This is the signal socket on a motor's plastic cover, 50,000 a year. Zero is the underside of its base; x runs along the motor, y across.

Below it, stops hold it 1.1 above a pad with a 6 x 13.6 opening, corners 2.8. A rubber seal fills that gap, with a rim leaving 14.8 x 18.4, corners 2.4, for the base. Two 1.7 tapping screws, heads 3.2 across, go down at (-5, -6.8) and (5, 6.8).

Above it, the plug's nose needs an opening from x -2.1 to 2.4 and y ±7.2, widened to x 5.4 within y ±4.2, and 4.2 deep. Its M2 screws stand at (-5, 6.8) and (5, -6.8), into brass inserts 3 x 4. Seven pins, 0.6 thick with a 1 mm collar, reach from z -4.2 to 4.8, at (0, -5), (0, -3), (0, -1), (0, 1), (0, 5), (2, -2.2) and (2, -0.2). Wires are soldered below. Height limit 7.

Seven pins and two inserts have to be fast and tight in one small body, so it is injection-moulded round them in PBT-GF30.

The base is 1.5 thick and fills the seal's rim. A spigot, 5.7 x 13.3, reaches 1.7 down, the last 0.6 of it in the cover's opening with 0.15 of play all round, and places the socket. It also thickens the plastic round the pins to 2.8 and buries their collars, so plugging in can't push them out. Below it 2.5 of each pin is free for soldering.

The shroud is 5.8 high, so the pin tips end 1 mm below its rim. The mouth is 4.7 deep, and its one-sided step lets the plug enter only one way round. The shroud widens at two opposite corners to hold the inserts and leaves the other two open for the tapping screws, whose heads sit in shallow 3.8 recesses.

The part in CadQuery (millimetres):

```python
"""Encoder receptacle."""

import cadquery as cq

MOULD_DRAFT = 0.5
WINDOW = (6, 13.6, 2.8)
SOCKET_STOP_H = 1.1
SOCKET_BASE, SOCKET_BASE_T, SOCKET_FLOOR, SOCKET_H, INSERT_D, INSERT_L = (14.8, 18.4, 2.4), 1.5, 1.1, 5.8, 3, 4
SOCKET_SCREWS, INSERTS = [(-5, -6.8), (5, 6.8)], [(-5, 6.8), (5, -6.8)]
SHROUD = [(-8, 9), (-8, 3.8), (-3.2, 3.8), (-3.2, -9), (8, -9), (8, 5.1), (3.3, 5.1), (3.3, 9)]
MOUTH = [(-2.1, 2.4, 14.4), (0, 5.4, 8.4)]  # overlapping rectangles: from x, to x, width in y
CODING_SLOTS, PLUG_RESTS, INDEX_PIP = [(0, 8.1), (0, -8.1)], [(3, 3.8), (3, -3.8)], (-5.3, -2.7)
SIGNAL_PINS = [(0, -5), (0, -3), (0, -1), (0, 1), (2, -2.2), (2, -0.2), (0, 5)]
SIGNAL_PIN_D, SIGNAL_PIN_L, SIGNAL_TAIL, PIN_CHAMFER, PIN_COLLAR = 0.6, 9, 4.2, 0.15, (1, 3.6, 4.1)


def rounds(d, z0, z1, spots=((0, 0),)):
    """Discs between two heights."""
    return cq.Workplane("XY", origin=(0, 0, z0)).pushPoints(spots).circle(d / 2).extrude(z1 - z0)


def make_signal_pin():
    pin = rounds(SIGNAL_PIN_D, 0, SIGNAL_PIN_L).faces("|Z").edges().chamfer(PIN_CHAMFER)
    return pin.union(rounds(*PIN_COLLAR))  # anchors it in the plastic


spigot = (
    cq.Workplane("XY")
    .rect(WINDOW[0] - 0.3, WINDOW[1] - 0.3)
    .extrude(-SOCKET_STOP_H - 0.6)
    .edges("|Z")
    .fillet(WINDOW[2] - 0.15)
)
base = (
    cq.Workplane("XY")
    .rect(SOCKET_BASE[0], SOCKET_BASE[1])
    .extrude(SOCKET_BASE_T)
    .edges("|Z")
    .fillet(SOCKET_BASE[2])
)
receptacle = spigot.union(base).cut(rounds(3.8, SOCKET_FLOOR, SOCKET_BASE_T, SOCKET_SCREWS))

# shroud, with a boss for each insert
footprint = (
    cq.Sketch()
    .rect(SOCKET_BASE[0], SOCKET_BASE[1])
    .vertices()
    .fillet(SOCKET_BASE[2])
    .reset()
    .polygon([*SHROUD, SHROUD[0]], mode="i")
)
receptacle = receptacle.union(
    cq.Workplane("XY").placeSketch(footprint).extrude(SOCKET_H, taper=MOULD_DRAFT)
)

for x0, x1, width in MOUTH:
    receptacle = receptacle.cut(
        cq.Workplane("XY", origin=((x0 + x1) / 2, 0, SOCKET_H))
        .rect(x1 - x0, width)
        .extrude(SOCKET_FLOOR - SOCKET_H, taper=MOULD_DRAFT)
    )

receptacle = (
    receptacle
    .cut(cq.Workplane("XY", origin=(0, 0, SOCKET_H)).pushPoints(CODING_SLOTS).box(2, 0.6, 1.2))
    .union(cq.Workplane("XY", origin=(0, 0, SOCKET_FLOOR)).pushPoints(PLUG_RESTS).box(1, 0.8, 0.8))
    .union(rounds(0.9, SOCKET_BASE_T, SOCKET_BASE_T + 0.2, [INDEX_PIP]))
    .cut(rounds(INSERT_D, SOCKET_H - INSERT_L, SOCKET_H, INSERTS))
    .cut(rounds(1.9, 0, SOCKET_BASE_T, SOCKET_SCREWS))
)

signal_pin = make_signal_pin()
for x, y in SIGNAL_PINS:
    receptacle = receptacle.cut(signal_pin.translate((x, y, -SIGNAL_TAIL)))

result = receptacle
```
